Design the elbow housing of a robot arm that carries 30 kg at 1.8 m in a dusty hall, 200 a year. Call the forearm axis x, with zero above the elbow axis, which crosses 165 mm below: the elbow reducer (Ø189 flange, Ø160 pilot, twelve M8 on Ø175, Ø144 gear body 42 mm deep in grease, 1,960 N m peak) seats 82 mm right of the forearm axis, and its motor adapter (Ø176, Ø110 pilot, four M8 on Ø160) seats 21 mm right, entering from the left. The forearm reducer (Ø115 flange, Ø90 pilot, twelve M4 on Ø102) seats from behind at x −35.5; its output tube runs to an 80 × 100 × 10 mm bearing at x 388, loaded with 1.1 kN at rest, and a like seal ahead; a plate at x −110 closes the rear and carries two belt motors 75 mm either side.

Two crossing drives, a belt room and a long bearing tube have to stay aligned, so they share one casting. A356 keeps it light, since the joints below must lift it; iron would weigh 2.7 times as much. Sand casting with two cores suits 200 a year.

The rear is 256 mm wide for the motors and belts, then narrows to a tube about Ø124 with 9 mm walls. Ahead of the gusset that tube sees 1.1 kN × 0.15 m = 0.17 kN m, or 1.9 MPa, so strength doesn't set its wall. A Ø208 barrel holds the elbow reducer, and a gusset 76 mm wide ties it to the tube.

Only 17 mm parts the grease from the motor adapter, and the adapter's screw holes reach that deep just outside the grease room. An R6 corner in the grease room leaves 3 mm of metal there; a sharp one would leave 0.7 mm. Seats, pilots, bearing bore and the pads on top are machined from five sides.

The elbow motor's leads pass from the belt room through a Ø25 hole into that motor's pocket, which is open to the hall. Beside the 9 and 6 mm leads some 400 mm² of the hole would let dust in to the belts, so a split bung of soft rubber, bored for both leads, closes it. The hole breaks aslant through the barrel's round wall, which nowhere rings it whole in one plane, so a grommet under 3 mm thick would leave a gap. The bung is Ø26 and 20 mm long: pushed in from behind until its front is at x −74, it bears on at least 6 mm of wall all round. It goes in with the leads, so the model shows only its hole.

The part in CadQuery (millimetres):

```python
"""Elbow housing."""

import math
import cadquery as cq

ELBOW_OFFSET = 165
JOINT_Y = -116  # output face of the elbow reducer, J3
STOCK = 3  # machining stock on castings
DRAFT = 1.5
DOWEL_FIT, BEARING_FIT = 0.02, 0.01  # interference of dowels, and of bearing rings (k5, M6)
PITCH = {4: 0.7, 6: 1, 8: 1.25}
X, Y, Z = cq.Vector(1, 0, 0), cq.Vector(0, 1, 0), cq.Vector(0, 0, 1)


def polar(r, angle):
    return r * math.cos(math.radians(angle)), r * math.sin(math.radians(angle))


def aim(origin, z, x=None):
    """A place whose z points along z."""
    if x is None:
        x = Y if abs(z.x) > 0.99 else X
    return cq.Location(cq.Plane(origin, x, z))


def lift(place, z):
    return place * cq.Location(cq.Vector(0, 0, z))


def turned_over(place):
    return place * cq.Location(cq.Vector(0, 0, 0), X, 180)


def spots(place, points):
    return [place * cq.Location(cq.Vector(u, v, 0)) for u, v in points]


def ring(place, circle, count, start=0):
    return spots(place, [polar(circle / 2, start + 360 * k / count) for k in range(count)])


def outline(points, plane="XZ", origin=(0, 0, 0)):
    """A closed profile from corners (u, v) or (u, v, radius)."""
    flat, path = [cq.Vector(p[0], p[1], 0) for p in points], []
    for k, p in enumerate(points):
        if len(p) < 3 or not p[2]:
            path.append([flat[k]])
            continue
        a, b = (flat[k - 1] - flat[k]).normalized(), (flat[(k + 1) % len(flat)] - flat[k]).normalized()
        half = math.acos(a.dot(b)) / 2
        run = p[2] / math.tan(half)
        path.append([flat[k] + a * run, flat[k] + (a + b).normalized() * (p[2] / math.sin(half) - p[2]), flat[k] + b * run])
    work = cq.Workplane(plane, origin=origin).moveTo(path[0][0].x, path[0][0].y)
    for here, then in zip(path, path[1:] + path[:1]):
        if len(here) == 3:
            work = work.threePointArc((here[1].x, here[1].y), (here[2].x, here[2].y))
        if (then[0] - here[-1]).Length > 1e-6:
            work = work.lineTo(then[0].x, then[0].y)
    return work.close()


def oblong(u0, u1, v0, v1, radius=0):
    return [(u0, v0, radius), (u1, v0, radius), (u1, v1, radius), (u0, v1, radius)]


def slab(points, half):
    """A side view, drawn out from -half to half."""
    return outline(points, "XZ", (0, half, 0)).extrude(2 * half)


def drafted(points, half, far=None, angle=DRAFT):
    """A side view, drawn out from the parting to -half and to half, or to far, with draft."""
    near_side = outline(points).extrude(half, taper=angle)
    far_side = outline(points).extrude(far or half, taper=angle).mirror("XZ")
    return near_side.union(far_side)


def softened(points, half, radius, far=None):
    """A drafted side view from -half to half, or to far, with the edges of both flanks rounded."""
    block = drafted(points, half, far)
    return block.faces("<Y").edges().add(block.faces(">Y").edges()).fillet(radius)


def blended(first, second, radius):
    """Two bodies of a casting, with a fillet where they meet."""
    old = cq.Compound.makeCompound(first.edges().vals() + second.edges().vals())

    def is_new(edge):
        return old.distance(cq.Vertex.makeVertex(*edge.positionAt(0.5).toTuple())) > 1e-3

    return first.union(second).edges().filter(is_new).fillet(radius)


def spun(profile):
    """A round piece from half its section (r, z)."""
    return outline(profile).revolve(360, (0, 0, 0), (0, 1, 0)).val()


def flat_cut(length, width, over):
    return cq.Workplane("XY").rect(length, width).extrude(over + 3).val()


def seat_cut(d, depth, over=0, lead=0):
    """With a lead-in it is a fit: H7, or M6 for a bearing."""
    r, top = d / 2, over + 0.5
    mouth = [(r, -lead), (r + lead, 0), (r + lead, top)] if lead else [(r, top)]
    return spun([(0, -depth), (r, -depth), *mouth, (0, top)])


def drill(d, depth, point=0.0):
    """The point's height is a part of the radius: 0.36 (140 degrees) or 0.6 (118)."""
    r = d / 2
    return spun([(0, -depth - point * r), (r, -depth), (r, 0.5), (0, 0.5)])


def reamed(d, depth):
    r = d / 2
    return spun([(0, -depth - 1 - 0.36 * r), (r - 0.1, -depth - 1), (r - 0.1, -depth), (r, -depth), (r, 0.5), (0, 0.5)])


def tap(d, depth):
    r = d / 2
    core, floor = r - PITCH[d] / 2, -depth - 3 * PITCH[d]
    return spun([(0, floor - 0.36 * core), (core, floor), (core, -depth), (r, -depth), (r, 0.5), (0, 0.5)])


def grease_port(places, depth, thread=11):
    """A way into a room that holds grease, tapped for a taper plug M10 x 1."""
    return [(drill(9, depth, 0.6), places), (drill(10, thread + 0.5), places)]


# Cycloidal reducer of J3
RV_D, RV_CIRCLE, RV_M, CASE_SCREWS = 189, 175, 8, 12
RV_PILOT, RV_PILOT_LENGTH = 160, 24
RV_GEAR_D, RV_GEAR_LENGTH = 144, 42
RV_OUT_Z, RV_MOTOR = 34, 61
ADAPTER_D = 176
ADAPTER_PILOT = 110
ADAPTER_CIRCLE = 160
J3_SEAT_Y = JOINT_Y + RV_OUT_Z
J3_SEAT = aim((0, J3_SEAT_Y, -ELBOW_OFFSET), -Y)  # on the forearm

REAR_X = -110
NOSE_X = 414
ELBOW_R, ELBOW_POCKET_R, ELBOW_Y0, ELBOW_Y1, ELBOW_WALL = 104, 93, -108, 75, 9
KEEL_HALF, KEEL_Z, GUSSET_HALF = 50, -150, 38
ELBOW_ROWS = [(REAR_X - STOCK - 3, 128, -62, 72, 28), (-40, 128, -62, 75, 28), (20, 121, -62, 74, 33), (70, 101, -63, 71, 45), (120, 78, -63, 66, 58),
              (175, 64, -62, 62, 62), (240, 62, -62, 62, 62), (330, 63.5, -63.5, 63.5, 63.5), (NOSE_X + STOCK + 2, 65, -65, 65, 65)]
PADS = [(-60, 87), (130, 77), (322, 75)]
PAD_LENGTH, PAD_WIDTH = 38, 50
WAVE_D, WAVE_CIRCLE, WAVE_SCREWS, WAVE_M, WAVE_PILOT = 115, 102, 12, 4, 90  # size 25, the largest that the housing takes
J4_SEAT_X = -35.5
J4_SEAT = aim((J4_SEAT_X, 0, 0), X)
NOSE_BEARING_D, NOSE_BEARING_X = 100, 388
PLATE_SCREWS = [(y, z) for y in (-118, 118) for z in (-28, 36)] + [(-70, 63), (70, 63), (-28, -138), (28, -138)]
PLATE_DOWELS = [(-119, 4), (119, 4)]
J3_LEAD_WAY = (-14, -112)  # a split rubber bung, 26 x 20, shuts it round the leads
ELBOW_SINK = J3_SEAT_Y - ELBOW_Y0
J3_ROOM_CORNER = 6  # it keeps 3 of metal between the grease and the ends of the adapter's screw holes
J3_DRAIN = aim((0, J3_SEAT_Y + 35, -ELBOW_OFFSET - ELBOW_R - 1), -Z)
GUSSET_BLEND = 12
NOSE_PORTS = [cq.Location(cq.Vector(0, 0, 0), X, a) * aim((400, 64.6, 0), Y) for a in (30, -10)]  # grease goes in and out between nose bearing and seal
NOSE_VENT = aim((360, -64, 0), -Y)


def reducer_cuts():
    """Case seat, pilot bore and screw circle of a cycloidal reducer, and the seat of its motor adapter. Both pilots are bored from the reducer's side."""
    back = turned_over(lift(J3_SEAT, -RV_MOTOR))
    floor, wall = lift(J3_SEAT, -RV_GEAR_LENGTH - 2), RV_MOTOR - RV_GEAR_LENGTH - 2
    return [
        # Case seat, pilot and screws
        (seat_cut(RV_D + 2, 0, ELBOW_SINK + STOCK + 1), [J3_SEAT]),
        (seat_cut(RV_PILOT, RV_PILOT_LENGTH + 1, 0, 1), [J3_SEAT]),
        (tap(RV_M, 2 * RV_M + 3), ring(J3_SEAT, RV_CIRCLE, CASE_SCREWS, 15)),
        # Adapter seat, pilot with its mouth, and screws
        (seat_cut(ADAPTER_D + 2, 0, STOCK + 2), [back]),
        (seat_cut(ADAPTER_PILOT, wall + STOCK + 1, 1, 0.5), [floor]),
        (seat_cut(ADAPTER_PILOT, 3, 0, 1), [back]),
        (tap(8, 13), ring(back, ADAPTER_CIRCLE, 4)),
    ]


def elbow_cuts():
    rear = aim((REAR_X, 0, 0), -X, -Y)  # looks back; its x and y are the forearm's -y and z
    nose = aim((NOSE_X, 0, 0), X)
    j4_case = turned_over(J4_SEAT)
    pads = [aim((x, 0, z), Z) for x, z in PADS]
    return [
        # Elbow face
        (seat_cut(2 * ELBOW_R + 1, 0, STOCK), [lift(J3_SEAT, ELBOW_SINK)]),
        *reducer_cuts(),
        # Rear face
        (flat_cut(262, 236, STOCK + 3), spots(rear, [(0, -40)])),
        # J4 case seat and pilot
        (seat_cut(WAVE_D + 3, 0, STOCK), [j4_case]),
        (seat_cut(WAVE_PILOT, 17, 0, 0.5), [j4_case]),
        # Motor plate screws and dowels
        (tap(6, 14), spots(rear, PLATE_SCREWS)),
        (reamed(6 - DOWEL_FIT, 10), spots(rear, PLATE_DOWELS)),
        # Way of the J3 leads
        (drill(25, 50, 0.36), spots(rear, [J3_LEAD_WAY])),
        # Nose, with its bearing and seal
        (flat_cut(136, 136, STOCK + 2), [nose]),
        (seat_cut(NOSE_BEARING_D - BEARING_FIT, NOSE_X - NOSE_BEARING_X, 0, 1), [nose]),
        # Pads and their holes
        (flat_cut(PAD_LENGTH + 4, PAD_WIDTH + 4, 2), pads),
        (tap(6, 10), [p for place in pads for p in spots(place, [(0, -15), (0, 15)])]),
        # Nose grease, and the way to the nose seal
        *grease_port(NOSE_PORTS, 11, 8),
        (drill(3, 16, 0.6), NOSE_PORTS),
        # Vent
        *grease_port([NOSE_VENT], 20),
        # J4 case screws
        (tap(WAVE_M, 9), ring(j4_case, WAVE_CIRCLE, WAVE_SCREWS, 15)),
        # Grease outlet
        *grease_port([J3_DRAIN], ELBOW_R - RV_GEAR_D / 2),
    ]


def rounded_section(x, half, bottom, top, radius):
    """A section across J4, with draft to both sides."""
    drop = half * math.tan(math.radians(DRAFT))
    r = min(radius, half - 0.4, (top - bottom) / 2 - 0.2)
    points = [(0, bottom), (half, bottom + drop, r), (half, top - drop, r), (0, top), (-half, top - drop, r), (-half, bottom + drop, r)]
    return outline(points, "YZ", (x, 0, 0)).val()


def lofted(rows, x0, x1, wall=0, count=16):
    """A body through the rows, at even steps on curves that don't overshoot them."""
    xs = [row[0] for row in rows]
    rates = [[(v - u) / (b[0] - a[0]) for u, v in zip(a, b)] for a, b in zip(rows, rows[1:])]
    slopes = [rates[0], *([2 * p * q / (p + q) if p * q > 0 else 0 for p, q in zip(a, b)] for a, b in zip(rates, rates[1:])), rates[-1]]
    sections = []
    for i in range(count):
        x = x0 + (x1 - x0) * i / (count - 1)
        k = min(max(sum(u <= x for u in xs) - 1, 0), len(rows) - 2)
        h = xs[k + 1] - xs[k]
        t = (x - xs[k]) / h
        _, half, bottom, top, r = [(1 + 2 * t) * (1 - t) ** 2 * a + t * (1 - t) ** 2 * h * p + t * t * (3 - 2 * t) * b + t * t * (t - 1) * h * q
                                   for a, b, p, q in zip(rows[k], rows[k + 1], slopes[k], slopes[k + 1])]
        sections.append(rounded_section(x, half - wall, bottom + wall, top - wall, r - wall))
    return cq.Workplane(obj=cq.Solid.makeLoft(sections))


def elbow_trim():
    """Gives both ends their stock and draft."""
    return drafted(oblong(REAR_X - STOCK - 2.5, NOSE_X + STOCK + 1, -300, 120), 135, angle=1)


def elbow_skin():
    gusset = softened([(30, -190, 16), (88, -222, 16), (272, -26, 16), (30, -26, 16)], GUSSET_HALF, 14)
    barrel = (
        outline([(0, ELBOW_Y0 - STOCK), (ELBOW_R - 1, ELBOW_Y0 - STOCK), (ELBOW_R + 2, 0), (ELBOW_R, ELBOW_Y1, 4), (0, ELBOW_Y1)], "XY")
        .revolve(360, (0, 0, 0), (0, 1, 0))
        .translate((0, 0, -ELBOW_OFFSET))
    )
    elbow = (
        blended(lofted(ELBOW_ROWS, ELBOW_ROWS[0][0], ELBOW_ROWS[-1][0]), gusset, GUSSET_BLEND)
        .union(blended(barrel, gusset, GUSSET_BLEND))
        .union(softened(oblong(-66, 56, -105, -20, 12), -ELBOW_Y0 - 9, 10, ELBOW_Y1 - 5))  # saddle between barrel and body
        .union(softened(oblong(REAR_X - 30, -40, KEEL_Z, -20, 15), KEEL_HALF, 14))
    )
    for x, z in PADS:
        elbow = elbow.union(drafted(oblong(x - PAD_LENGTH / 2, x + PAD_LENGTH / 2, z - 24, z + 2), PAD_WIDTH / 2))
    return elbow.intersect(elbow_trim())


def rear_pocket():
    """A cored pocket that rises from its floor, with all its inside corners rounded."""
    mouth = REAR_X - 8
    depth = J4_SEAT_X - STOCK - mouth
    pocket = (
        outline(oblong(-110, 110, -50, 56, 16), "YZ", (mouth, 0, 0))
        .extrude(depth)
        .union(cq.Workplane("YZ", origin=(mouth, 0, 0)).circle(WAVE_D / 2 + 3).extrude(depth))
    )
    corners = pocket.edges("|X").filter(lambda e: abs(e.Center().y) < 40)
    return pocket.faces(">X").edges().add(corners).fillet(3)


def elbow_room():
    """Belt chamber, bulkhead and the tube round J4"""
    seat = J4_SEAT_X
    barrel = cq.Workplane("XZ", origin=(0, KEEL_HALF, -ELBOW_OFFSET)).circle(ELBOW_R).extrude(2 * KEEL_HALF)
    keel = slab(oblong(REAR_X - 8, -60, -126, -40), KEEL_HALF - 12).cut(barrel)
    r = WAVE_PILOT / 2 - STOCK
    tube = spun([(0, seat - 5), (r, seat - 5), (r, 300), (46, 320), (46, NOSE_X + 8), (0, NOSE_X + 8)])
    return (
        lofted(ELBOW_ROWS, seat + 16, NOSE_BEARING_X - 22, ELBOW_WALL, 12)
        .union(slab([(112, -40), (112, -165, 6), (228, -56, 6), (228, -40)], GUSSET_HALF - ELBOW_WALL - 1))
        .union(rear_pocket())
        .union(keel)
        .union(cq.Workplane(obj=tube.moved(aim((0, 0, 0), X))))
    )


def elbow_barrel_room():
    """The cored room for a reducer and its motor."""
    front, back = ELBOW_SINK + 4, ELBOW_Y1 - J3_SEAT_Y + 4
    r, floor, hole = RV_GEAR_D / 2 + 4, -RV_GEAR_LENGTH - 2, ADAPTER_PILOT / 2 - STOCK
    mouth = RV_D / 2 + 1 - STOCK
    room = spun([(0, -back), (ELBOW_POCKET_R, -back), (ELBOW_POCKET_R, -RV_MOTOR - STOCK, 3), (hole, -RV_MOTOR - STOCK),
                 (hole, floor), (r, floor, J3_ROOM_CORNER), (r, STOCK), (mouth, STOCK), (mouth, front), (0, front)])
    return cq.Workplane(obj=room.moved(J3_SEAT))


def make_elbow_housing():
    elbow = elbow_skin().cut(elbow_room()).cut(elbow_barrel_room())
    for tool, places in elbow_cuts():
        elbow = elbow.cut(cq.Compound.makeCompound([tool.moved(place) for place in places]))
    return elbow


result = make_elbow_housing()
```
